A small motor drives the planetary gears of a prosthetic hand, and this part joins the two on one axis. Measure from the motor's front face.

The motor is 17 mm across and weighs 27 g. It has a 5.96 mm pilot, 1 mm high, and two M2 threads, 3.2 mm deep, on a 12 mm circle. Its gear, 5.84 mm across, is already on the shaft when your part goes on.

The gear housing has a seat of 25.2 mm bore, 1.6 mm deep, with a shoulder at its end. Planet gears turn from 1.7 mm upwards, so nothing may stand above that. Two ledges of the frame carry the unit from below, starting 10 mm either side of the axis.

The motor's torque is at most 14 mN m, and the hand must survive a 1 m drop. Grease is present. 1,000 a year.

The loads are small; what matters is a true axis and no height to spare. I turn a plain disc from 7075-T6, so that bore, rim and faces run true to each other, and drill the two screw holes in a jig.

The 6 mm bore centres the motor's pilot and also passes over the 5.84 mm gear, so the gear can be fixed to the shaft first. The rim is 25.25 mm, a 0.05 mm press in the housing, which carries the torque without more screws. A 0.3 mm chamfer leads it in.

At 1.6 mm thick the disc fills the seat and stays 0.1 mm below the planets. The screw heads must vanish in that thickness, so both 2.4 mm holes are countersunk to 4.7 mm. The sinks are 1.15 mm deep and leave 0.45 mm of straight hole. The rim reaches 2.6 mm over the frame's ledges.

The model, in OpenSCAD:

```openscad
// Motor flange.

$fn = 96;

SPIGOT_PRESS = 0.05;
LEAD_IN = 0.3;
M2_CLEAR = 2.4;
M2_SINK = 4.7;
MOTOR_PILOT_D = 6;
MOTOR_PCD = 12;
MOTOR_FLANGE_T = 1.6;
RACE_D = 25.2;

eps = 0.01;

module flange_section() {
    bore = MOTOR_PILOT_D / 2;
    r = (RACE_D + SPIGOT_PRESS) / 2;
    polygon([
        [bore, 0],
        [r, 0],
        [r, MOTOR_FLANGE_T - LEAD_IN],
        [r - LEAD_IN, MOTOR_FLANGE_T],
        [bore, MOTOR_FLANGE_T]
    ]);
}

// Through hole with a 90 degree countersink at the top face.
module screw_hole() {
    rotate_extrude()
        polygon([
            [0, -eps],
            [M2_CLEAR / 2, -eps],
            [M2_CLEAR / 2, MOTOR_FLANGE_T - (M2_SINK - M2_CLEAR) / 2],
            [M2_SINK / 2 + eps, MOTOR_FLANGE_T + eps],
            [0, MOTOR_FLANGE_T + eps]
        ]);
}

module flange() {
    difference() {
        rotate_extrude() flange_section();
        for (a = [0, 180])
            rotate([0, 0, a])
                translate([MOTOR_PCD / 2, 0, 0])
                    screw_hole();
    }
}

flange();
```
